The front wheels of a 110 kg delivery robot hang on a beam, and this cross member ties that beam to the two chassis sides; it must take an estimated 1.8 kN of rearward thrust when both wheels meet a 20 mm lip. Measured from the floor and the robot's middle plane, the sides are 2.28 mm steel with inner faces 147.7 mm out and slots 30.2 mm high, centred 205 mm up; the beam's flat web bears on the rear face with M8 screws 40 and 135 mm either side, 105 mm up, and the steering motor's bracket with M6 screws 38 mm either side, 173 mm up. The deck lies 260 mm up, the piece works in road spray, and 60 are needed a year.

The thrust pulls the beam away from this plate, so what counts is bending between the outer screws and the sides. If those two screws take everything, each pulls 900 N at 12.7 mm from the side. On a strip about 50 mm high, 3.04 mm thick, that is 6 x 900 x 12.7 / (50 x 3.04²), about 150 MPa, against 235 for S235.

A flat laser-cut plate is enough; it needs no bend. Tabs 30 mm high enter the slots in the sides and set its height and squareness for welding. The plate runs from 85 to 254 mm up, which leaves 6 mm under the deck. Two 76 mm holes, above the beam and clear of all screws, save about 0.2 kg. It is powder coated after welding.

CAD program (CadQuery, mm):

```python
"""Front bulkhead."""

import cadquery as cq

T_SHEET = 2.28
T_PLATE = 3.04
CLEAR = {3: 3.4, 4: 4.5, 5: 5.5, 6: 6.6, 8: 9}  # ISO 273 clearance holes
TYRE_R = 105
AXLE_Z = TYRE_R
BOTH = (1, -1)

SIDE_X = 150
INNER_X = SIDE_X - T_SHEET
BULKHEAD_TOP = 254
TAB_W = 30
TAB_Z = 205
BEAM_FACE = -276
BEAM_BOLT_X = (40, 135)  # the outer screws stand close to the chassis sides, which take the front wheels' thrust
BEAM_BOLTS = [(x, AXLE_Z) for x in sorted(k * x for x in BEAM_BOLT_X for k in BOTH)]
SERVO_BRACKET_BOLTS = [(k * 38, 173) for k in BOTH]

result = (
    cq.Workplane("XZ", origin=(0, BEAM_FACE, 0))
    .moveTo(0, (85 + BULKHEAD_TOP) / 2)
    .rect(2 * INNER_X, BULKHEAD_TOP - 85)
    .extrude(T_PLATE)
    .moveTo(0, TAB_Z)
    .rect(2 * SIDE_X, TAB_W)
    .extrude(T_PLATE)
    .pushPoints([(k * 92, 190) for k in BOTH])
    .circle(76 / 2)
    .cutBlind(T_PLATE)
    .pushPoints(BEAM_BOLTS)
    .circle(CLEAR[8] / 2)
    .cutBlind(T_PLATE)
    .pushPoints(SERVO_BRACKET_BOLTS)
    .circle(CLEAR[6] / 2)
    .cutBlind(T_PLATE)
)
```
